The moving part of a drone's camera gimbal hangs and turns on this part, which also lets every wire through its middle. From the rotor cup's seat as z = 0, going up: the cup offers a recess 20 mm across and 0.7 deep with four M1.6 threads at 8 mm radius; a loose stop ring with an 11.5 mm bore turns between z = 1.35 and 2.85; two ball bearings of 10 mm bore have their inner rings at z = 3.1 to 7.1 and 12.1 to 16.1 with a spacer between, and above a 0.5 mm shim a nut, threaded 10 x 0.5 and 3 mm high, clamps them with 0.6 N m. The pull is 62 N at worst, the swing 540 degrees at 180 degrees a second, the widest bundle to pass is 6.53 mm across, and a year takes 1,000.

Wires and bearings squeeze this part from both sides: the bundle needs 6.53 mm, the inner rings allow 10. A bore of 6.8 leaves 0.27 mm to spare and a wall of 1.6 mm under the bearings.

The steel is 420 stainless, turned from bar, drilled in a jig, hardened and ground. The journal is ground to 9.99 mm, so the inner rings slide on and the nut can clamp them.

A flange 1.3 mm thick sits in the cup's recess with four countersunk screws, whose heads stay below the stop ring. Above it a shoulder 11.2 mm across carries the lower inner ring and guides the stop ring.

The nut gives about 0.6 / (0.2 x 0.010) = 300 N. With the 62 N pull, on 33 mm² at the thread's root, that is 11 MPa. The bore's lower mouth is chamfered to 8 mm, for the cables' sake.

The part in CadQuery (millimetres):

```python
"""Yaw shaft."""

from math import cos, radians, sin
import cadquery as cq

LEAD_IN = 0.3
JOURNAL_PLAY = 0.01  # journals are g6, so that the inner rings slide
CLEAR = {1.6: 1.8, 2: 2.2, 2.5: 2.7}
SUNK_HEAD = {1.6: 3.2, 2: 4.5}
LARGE = dict(shaft=10, bore=6.8, flange=20, bolts=8, seat=0, bearing=(15, 4, 16.5, 0.8), bearings=(3.1, 12.1))
FLANGE_T = 1.3
WASHER_T = 0.5
NUT_H = 3
SHAFT_SCREW_ANGLES = (45, 135, 225, 315)


def polar(radius, *angles):
    return [(radius * cos(radians(a)), radius * sin(radians(a))) for a in angles]


def shaft_end(joint):
    return joint["bearings"][1] + joint["bearing"][1] + WASHER_T + NUT_H


def shaft_profile(joint):
    r, bore, flange, boss, end = joint["shaft"] / 2, joint["bore"] / 2, joint["flange"] / 2 - 0.015, joint["bearings"][0], shaft_end(joint)
    seat, top, journal, thread = joint["seat"], joint["seat"] + FLANGE_T, r - JOURNAL_PLAY / 2, end - NUT_H - 0.3
    return [(bore + 0.6, seat), (flange - 0.2, seat), (flange, seat + 0.2), (flange, top), (r + 0.6, top), (r + 0.6, boss), (journal, boss), (journal, thread), (r, thread),
            (r, end - 0.4), (r - 0.4, end), (bore + LEAD_IN, end), (bore, end - LEAD_IN), (bore, seat + 0.6)]


joint = LARGE

shaft = (
    cq.Workplane("XZ")
    .polyline(shaft_profile(joint))
    .close()
    .revolve(360, (0, 0, 0), (0, 1, 0))
    .copyWorkplane(cq.Workplane("XY", origin=(0, 0, joint["seat"] + FLANGE_T)))
    .pushPoints(polar(joint["bolts"], *SHAFT_SCREW_ANGLES))
    .cskHole(CLEAR[1.6], SUNK_HEAD[1.6], 90)
)

result = shaft
```
